A cast cover closes the encoder space of a servo motor, and this seal keeps coolant spray (IP65) out of the joint.
- The cover's rim is eight-sided, 164 x 154 mm with 18 mm corners. A round bite of 13.5 mm radius is taken out of it to clear a lifting lug, centred 39 mm to one side of the middle and 84 mm above it. The rim's face is 4 mm wide, with a 13 mm round boss at each screw.
- It is screwed down at ±74 and ±47 mm from the middle. At each screw a cast collar, about 6.7 mm across at most, meets the other face and holds the joint open by 1.3 mm.
- Both faces are flat. The screws are M4, so the seal must close under a light load.
- It has to survive a few openings for service.
- The motor runs hot: its winding trips only at 145 °C.
- 3,000 a year.

M4 screws this far apart can't press solid rubber evenly, so I choose soft closed-cell silicone foam, which also stands the motor's heat. At 2 mm thick it is squeezed to the 1.3 mm gap, which is 35 %. The metal collars set that squeeze, so the fitter can't crush it.

A steel-rule die cuts it flat from sheet in one stroke. The outside follows the rim, bite included, so it can be laid on by eye. The band is 6 mm wide all round: the rim squeezes the outer 4 mm, and the inner 2 mm lies free.

At the screws the band widens into 14 mm discs with 7.5 mm holes. The holes clear the collars by nearly 0.4 mm, so foam doesn't get caught under the metal, and the collars keep the gasket from sliding while the cover goes on. They don't grip it, so the screws are put through cover and gasket first, and carry it. Round each hole the boss squeezes a ring of foam 2.75 mm wide, which stops water that creeps in along the screw.

The model, in OpenSCAD:

```openscad
// Cover gasket.

$fn = 96;

COVER_W = 164;
COVER_H = 154;
COVER_CORNER = 18;
COVER_SCREWS = [for (sx = [1, -1], sy = [1, -1]) [sx * 74, sy * 47]];
BOSS_D = 15;
GASKET_T = 2;
GASKET_W = 6;
SPACER_D = 6.5;
LUG_AT = [-39, 84];
LUG_FOOT_R = 11.5;
eps = 0.01;

module octagon(width, height, corner) {
    hull() {
        square([width, height - 2 * corner], center = true);
        square([width - 2 * corner, height], center = true);
    }
}

// The cover's rim, with a scallop for the lifting lug.
module cover_outline(inset = 0) {
    offset(r = 3) offset(delta = -3)
        difference() {
            octagon(COVER_W - 2 * inset, COVER_H - 2 * inset,
                    COVER_CORNER - sqrt(2) * inset * tan(22.5));
            translate(LUG_AT) circle(LUG_FOOT_R + 2 + inset);
        }
}

module gasket() {
    difference() {
        linear_extrude(GASKET_T) {
            difference() {
                cover_outline();
                cover_outline(GASKET_W);
            }
            for (p = COVER_SCREWS)
                translate(p) circle(BOSS_D / 2 - 0.5);
        }
        for (p = COVER_SCREWS)
            translate([p.x, p.y, -eps])
                cylinder(r = SPACER_D / 2 + 0.5, h = GASKET_T + 2 * eps);
    }
}

gasket();
```
